Where one link of a robot arm turns against the next, a narrow gap runs round the joint. Something must close it against dust without adding noticeable drag.

1. The gap is 1 mm wide along the axis.
2. On one side is a housing rim, 120 mm outside and 116.3 mm inside.
3. On the other is a sleeve from 105 to 115 mm in diameter, with a rubber band round it out to the arm's surface.
4. A spigot 104.9 mm in diameter passes through the middle.
5. The sides turn against each other at up to 180° a second, a full turn each way. The gear's own bearing carries all load.
6. No grease, because the arm gets painted and wiped.

150 a year are needed.

Acetal slides dry on painted and bare aluminium, so the ring needs no grease. At the rim the speed is only π × 0.06 m = 0.19 m/s.

The two faces do not overlap: the housing's rim starts at 116.3 mm and the metal sleeve ends at 115 mm. The ring therefore has to span both. It runs from 105.4 mm out to 120 mm, flush with the housing. The bore leaves about 0.25 mm a side round the spigot, which centres it loosely.

At 0.5 mm thick, a flat ring fills only half of the 1 mm gap: up to 0.5 mm stays open between ring and rim, and dust gets straight in past it. So the ring is dished to an overall height of 1.5 mm, and fitted with its outer edge toward the housing. Squeezed to 1 mm, it touches rim and sleeve all round, but for a 4 mm dowel slot in the sleeve. Half of the dish is left, so the ring is never clamped hard between the links. It presses with less than 1 N, which at a friction of 0.3 adds under 0.3 × 1 N × 0.06 m = 0.02 N m of drag. Even so it is not a pressure-tight seal, and a little fine dust can still creep in through the dowel slot and round the ring's bore. The ring is cut flat from sheet; the dish is then set warm between two cones.

The model, in CadQuery:

```python
"""Large slip ring."""

import cadquery as cq

r = 60
spigot = 105
SLIP_RING = 0.5
SLIP_DISH = 1  # the inner edge stands so much higher, toward the sleeve; drawn free, the joint squeezes the ring to 1 mm overall


def dished(outer, inner, z0, z1, rise):
    """The section of a ring whose inner edge stands higher than its outer edge by rise."""
    return (
        cq.Workplane("XZ")
        .polyline([(inner / 2, z0 + rise), (outer / 2, z0), (outer / 2, z1), (inner / 2, z1 + rise)])
        .close()
    )


outer = 2 * r
inner = spigot + 0.4
z0 = 0
z1 = SLIP_RING

ring = dished(outer, inner, z0, z1, SLIP_DISH).revolve(360, (0, 0, 0), (0, 1, 0))

result = ring
```
